- Leads a spray hose and two cables down the outside of a swinging stalk, so that they can't snag when the arm of a quadcopter folds.
- Datum: the stalk's swing axis; z along the stalk, x outward from its axis, in mm.
- The stalk is a 6061 aluminium tube, 38.1 across, ending in the spray head's hood at z = -170. The guide lies along it, on the x side.
- Contents: a 10 mm hose and cables of 4 and 2.5 mm, threaded in after assembly.
- It also ends the swing: at 48 degrees an 8 mm pin, centred at x = 42.1, z = -31.8 in the stalk's own coordinates, must meet it.
- The pin can push with 480 N when the head is knocked.
- Yoke cheeks 38.2 apart stand either side of the upper end.
- 800 a year.

The pin's near face is at x = 42.1 - 4 = 38.1. The stalk's side is at 19.05, so a tube 19.05 mm across laid against it fills that distance exactly. It is a stock size, and it passes between the cheeks with almost 10 mm on each side.

With a 1.2 mm wall the bore is 16.65 mm. The hose and both cables lie side by side in it and can still be pulled through.

It is 6061, like the stalk, so that it can be welded along both sides and anodised together with it. Sawing is the only shaping, and tumbling takes the burrs off the ends, where the hose would rub.

The tube runs from z = -24 to -142. Its upper end is 7.8 mm past the pin, so the pin meets a full wall and not an edge. The lower end stops 28 mm above the hood, where the hose needs to bend outward. Denting under 480 N is still to be tested.

The part in FreeCAD (millimetres):

```python
"""Hose guide, drawn about its own axis, which lies at x = 28.575 from the stalk's; z is the stalk's."""

import FreeCAD as App
import Part
from FreeCAD import Vector

GUIDE_D, GUIDE_WALL, GUIDE_SPAN = 19.05, 1.2, (-142, -24)

base = Vector(0, 0, GUIDE_SPAN[0])
length = GUIDE_SPAN[1] - GUIDE_SPAN[0]

outer = Part.makeCylinder(GUIDE_D / 2, length, base)
bore = Part.makeCylinder(GUIDE_D / 2 - GUIDE_WALL, length, base)

result = outer.cut(bore)
Part.show(result)
```
